Nine coils of a servo motor have to be joined into three phases at the rear. This part lays out the wires. z is 0 where it rests on the coil guides, and rises to the rear.

- Guides: from radius 21.4 to 22.6, with gaps of at least 2.7 at 70°, 190° and 310°. Fence round them: 72.5 inside.
- Teeth at 50° and every 40°; each coil's ends rise 5° to either side.
- Coils 1, 4, 7 form a phase, and so on. Six jumpers, 1.1 mm over their sleeves, run unbroken from coil to coil.
- The first ends of coils 1–3 and last ends of 7–9 are loose and meet four splices, up to 4.4 × 9, 3.4 high.
- A 3.2 mm sensor stands at radius 30.2, 230°; its socket, with a 3.7 mm shank, begins at z 16.
- An earthed plate, 53 across, lies at z 5.7; the shaft turns inside.
- 600 V, 150 °C; 20,000 a year.

Jumpers of different phases must not chafe on each other, so each phase has its own ring channel, at radius 23.2, 25.6 and 34.4. The channels are 1.3 mm wide for 1.1 mm wire. Between the second and third lies a 5.3 mm trough for the splices.

An unbroken jumper can't be threaded, so it enters through a slot open to the edge; loose ends come up through holes. The innermost wall is a collar, 4 mm high, that keeps leads off the shaft. A tube 16 mm high guides the sensor and carries its socket. Three lugs drop 2 mm into the gaps between the guides and stop the ring from turning.

It is moulded in PPS-GF40 for the heat, with a flat back as parting face. The gate sits on a flat 1 mm inside the rim, where the outer channel is empty, so its stub clears the fence.

The part in FreeCAD (millimetres):

```python
"""Wire carrier. It lies on the guides, inside the fence. A jumper is the unbroken wire from coil to coil, so it comes in by an open slot; loose ends come through holes."""

import math
import FreeCAD as App
import Part
from FreeCAD import Vector

FRAME = 96
DRAFT = 0.6  # outside walls
CORE_DRAFT = 1.5
TEETH, FIRST_TOOTH = 9, 50
BORE_D = 37.6
CARRIER_T, CHANNEL_W, CHANNEL_WALL, CHANNEL_H, CARRIER_COLLAR_H = 1.2, 1.3, 1.1, 2.3, 4
TRACKS, TROUGH_R, TERMINAL_ANGLE, PASSAGE_W = (23.2, 25.6, 34.4), 30, 5, 2.6  # a wire bends in its passage
CARRIER_LUG_W, CARRIER_LUG_H = 2.6, 2  # between the guides
GATE_FLAT, GATE_FLAT_SPAN = 1, 30  # a flat on the rim keeps the gate's vestige off the insulator's fence
SENSOR_SLOT = 4
SENSOR_R = 30.2
TUBE_D, TUBE_BORE, TUBE_H = 6, 3.7, 16
JUMPER_D = 1.1
ORIGIN, UP = Vector(0, 0, 0), Vector(0, 0, 1)


def on_circle(radius, angle, z=0):
    a = math.radians(angle)
    return Vector(radius * math.cos(a), radius * math.sin(a), z)


def lean(height, angle=CORE_DRAFT):
    return height * math.tan(math.radians(angle))


def figure(corners):
    """A face through corners."""
    return Part.Face(Part.makePolygon(corners + corners[:1]))


def outline(inner, outer, width, z, radius=0):
    """A rectangle along x from inner to outer, with round corners if it has a radius."""
    x0, x1, y = inner + radius, outer - radius, width / 2 - radius
    centres = [Vector(x1, y, z), Vector(x0, y, z), Vector(x0, -y, z), Vector(x1, -y, z)]
    if radius == 0:
        return Part.makePolygon(centres + centres[:1])
    arcs = [Part.makeCircle(radius, c, UP, 90 * k, 90 * k + 90) for k, c in enumerate(centres)]
    edges = []
    for k, arc in enumerate(arcs):
        following = arcs[(k + 1) % 4]
        edges += [arc, Part.makeLine(arc.valueAt(arc.LastParameter), following.valueAt(following.FirstParameter))]
    return Part.Wire(edges)


def drafted(inner, outer, width, height, draft, angle, radius=0):
    """A block on z = 0, swung to angle, that narrows away from its outline; at a negative draft it widens."""
    grow = -lean(abs(height), draft)
    near = outline(inner, outer, width, 0, radius)
    far = outline(inner - grow, outer + grow, width + 2 * grow, height, radius + grow if radius else 0)
    return Part.makeLoft([near, far], True, True).rotated(ORIGIN, UP, angle)


TOOTH_ANGLES = [FIRST_TOOTH + 360 * k / TEETH for k in range(TEETH)]
HALF_PITCH = 180 / TEETH
SLOT_ANGLES = [a + HALF_PITCH for a in TOOTH_ANGLES]
SENSOR_ANGLE = SLOT_ANGLES[SENSOR_SLOT]
SENSOR_PLACE = on_circle(SENSOR_R, SENSOR_ANGLE)


def coil_start(tooth):
    """Where a coil's first wire comes through the carrier, as radius and angle: in the trough if it meets a lead, else on the track of its phase."""
    return TROUGH_R if tooth < 3 else TRACKS[tooth % 3], TOOTH_ANGLES[tooth] - TERMINAL_ANGLE


def coil_finish(tooth):
    """The same for its last wire: in the trough if it goes to the star point."""
    return TROUGH_R if tooth >= TEETH - 3 else TRACKS[tooth % 3], TOOTH_ANGLES[tooth] + TERMINAL_ANGLE


step = (CHANNEL_W + CHANNEL_WALL) / 2
walls = sorted({round(r + side * step, 1) for r in TRACKS for side in (-1, 1)})
section = [(walls[-1] + CHANNEL_WALL / 2, 0), (walls[0] - CHANNEL_WALL / 2, 0)]
for r in walls:
    high = CARRIER_COLLAR_H if r == walls[0] else CHANNEL_H  # the collar keeps the leads off the shaft
    foot, top = CHANNEL_WALL / 2, CHANNEL_WALL / 2 - lean(high, 1)
    if r != walls[0]:
        section.append((r - foot, CARRIER_T))
    section += [(r - top, CARRIER_T + high), (r + top, CARRIER_T + high)]
    if r != walls[-1]:
        section.append((r + foot, CARRIER_T))
carrier = figure([Vector(r, 0, z) for r, z in section]).revolve(ORIGIN, UP, 360)
carrier = carrier.rotated(ORIGIN, UP, coil_finish(1)[1])  # the seam falls in a jumper's slot

# The gate's flat lies where the outer channel is empty, and the outer wall stops on both sides of it
rim = walls[-1] + CHANNEL_WALL / 2
half_span = math.radians(GATE_FLAT_SPAN / 2)
reach = (rim + 1) / math.cos(half_span)
wedge = figure([
    Vector(0, 0, CARRIER_T),
    on_circle(reach, 90 - GATE_FLAT_SPAN / 2, CARRIER_T),
    on_circle(reach, 90 + GATE_FLAT_SPAN / 2, CARRIER_T),
]).extrude(Vector(0, -lean(CHANNEL_H, 1) / math.sin(half_span), CHANNEL_H))
gap = wedge.cut(Part.makeCylinder(TRACKS[-1], CHANNEL_H, Vector(0, 0, CARRIER_T)))
flat = figure([
    Vector(-rim, rim - GATE_FLAT, 0),
    Vector(-rim, rim + 1, 0),
    Vector(-rim, rim + 1, CARRIER_T),
    Vector(-rim, rim - GATE_FLAT - lean(CARRIER_T, 1), CARRIER_T),
]).extrude(Vector(2 * rim, 0, 0))
carrier = carrier.cut(gap).cut(flat)

lugs = [drafted(walls[0] - 0.4, walls[0] + 0.6, CARRIER_LUG_W, -CARRIER_LUG_H, 1, angle) for angle in SLOT_ANGLES[::3]]
post = Part.makeCone(TUBE_D / 2, TUBE_D / 2 - lean(TUBE_H, DRAFT), TUBE_H, SENSOR_PLACE)
carrier = carrier.multiFuse(lugs + [post]).removeSplitter()
carrier = carrier.cut(Part.makeCone(TUBE_BORE / 2 - lean(TUBE_H, DRAFT), TUBE_BORE / 2, TUBE_H, SENSOR_PLACE))

passages = []
for r, angle in [end(k) for end in (coil_start, coil_finish) for k in range(TEETH)]:
    inner, outer = (r - JUMPER_D / 2, FRAME / 2) if r > TROUGH_R else (BORE_D / 2, r + JUMPER_D / 2)
    if r == TROUGH_R:
        passages.append(Part.makeCone(PASSAGE_W / 2 - lean(CARRIER_T), PASSAGE_W / 2, CARRIER_T, on_circle(r, angle)))
    else:
        passages.append(drafted(inner, outer, PASSAGE_W, CARRIER_T + CARRIER_COLLAR_H, -1, angle, 0.5))
carrier = carrier.cut(passages)

result = carrier.removeSplitter()
Part.show(result)
```
